The GPS and compass of a drone live in a round housing on a mast, in full sun. This is its lower shell. Datum: centre, z = 0 on the top of the mounting tape, +y forward.

- Mast flange: 22 mm in diameter, its top 1 mm below z = 0, joined by the tape. The shell must centre itself on it.
- A 2.5 mm dowel at y = 8.3 mm rises to z = 3 mm and sets the heading.
- GPS board: 42 mm in diameter, 1 mm thick, underside at z = 3.4 mm.
- The upper shell is 48 mm in diameter and meets this one at z = 4.4 mm. Three 2.2 x 6.5 mm tapping screws go up into it at 16 mm radius (0, 120 and 240 degrees). Their heads, 4.2 mm across and 1.8 mm high, must not stand out.
- Two 1.6 mm leads, already soldered to the board, go down at x = -17.5 mm.
- 1,000 a year.

Sun decides the material: ASA keeps its strength and colour outdoors, and radio passes through it. The shell is moulded, a shallow dish 48 mm across with 1.3 mm walls.

The leads are soldered on before assembly and can't be threaded through a hole. So their way out is a notch, 5 mm wide, that cuts floor and wall and is open to the seam. The board drops in with its leads in place, and the mould needs no slide.

Three bosses carry the board at z = 3.4 mm. Screw heads sit in recesses 2.3 mm deep, which hides them and leaves 1.1 mm of plastic under the board.

Underneath, a collar 2 mm high with a 22.2 mm bore slips over the mast's flange. The tape takes up the first millimetre, and the second centres the shell. A 2.6 mm hole fits over the dowel and fixes the heading, so the tape only has to hold the puck down.

The model, in CadQuery:

```python
"""Puck base."""

import math
import cadquery as cq

DRAFT = 1
PILOT_PLAY = 0.1                                                           # a side, at moulded pilots and keys
M2_CLEAR = 2.4


def polar(r, angle):
    return r * math.cos(math.radians(angle)), r * math.sin(math.radians(angle))


LEAD_IN = 0.3
HEAD_ROOM = 4.8
HEAD_D = 22
PUCK_D = 48
PUCK_SEAM = 4.4
PUCK_WALL = 1.3
GPS_T = 1
PUCK_SCREWS = [polar(16, a) for a in (0, 120, 240)]
PUCK_RECESS = 2.3                                                          # for the screw heads
PUCK_OUTLET = (-17.5, 5)                                                   # x and width of the notch for its leads, which is open to the seam
DOWEL = (2.5, 6)
HEAD_DOWEL = (0, 8.3)
DOWEL_FREE = DOWEL[0] + 0.1
PUCK_COLLAR = (1.2, 2)                                                     # centres the puck on the head: wall, height


def slope(height, angle=DRAFT):
    return height * math.tan(math.radians(angle))


def dish(wall):
    """The puck's underside, or the room in it."""
    r = PUCK_D / 2 - wall
    return (
        cq.Workplane("XZ")
        .moveTo(0, PUCK_SEAM)
        .lineTo(0, wall)
        .lineTo(PUCK_D / 2 - 4.5, wall)
        .tangentArcPoint((r, PUCK_SEAM), relative=False)
        .close()
        .revolve(360, (0, 0, 0), (0, 1, 0))
    )


def puck_outlet():
    """The notch for the puck's leads, widening towards the seam."""
    length = 2 * (PUCK_OUTLET[0] + PUCK_D / 2) + PUCK_OUTLET[1]
    return (
        cq.Workplane("XY")
        .center(-PUCK_D / 2, 0)
        .slot2D(length, PUCK_OUTLET[1])
        .extrude(PUCK_SEAM + 0.1, taper=-DRAFT)
    )


pilot, (wall, high), c = HEAD_D / 2 + PILOT_PLAY, PUCK_COLLAR, LEAD_IN
screws = cq.Workplane("XY").pushPoints(PUCK_SCREWS)

bosses = screws.eachpoint(cq.Solid.makeCone(3.8, 3.6, PUCK_SEAM - GPS_T - 1, cq.Vector(0, 0, 1)), combine=True)
recesses = screws.eachpoint(cq.Solid.makeCone(HEAD_ROOM / 2 + 0.1, HEAD_ROOM / 2, PUCK_RECESS), combine=True)
screw_holes = screws.circle(M2_CLEAR / 2).extrude(PUCK_SEAM)
collar = (
    cq.Workplane("XZ")
    .polyline([
        (pilot, 0),
        (pilot + slope(high), c - high),
        (pilot + slope(high) + c, -high),
        (pilot + wall - slope(high), -high),
        (pilot + wall, 0),
    ])
    .close()
    .revolve(360, (0, 0, 0), (0, 1, 0))
)
dowel_hole = cq.Workplane("XY").center(*HEAD_DOWEL).circle(DOWEL_FREE / 2).extrude(PUCK_SEAM, both=True)

result = (
    dish(0)
    .cut(dish(PUCK_WALL))
    .union(bosses)
    .cut(recesses)
    .cut(screw_holes)
    .union(collar)
    .cut(dowel_hole)
    .cut(puck_outlet())
)
```
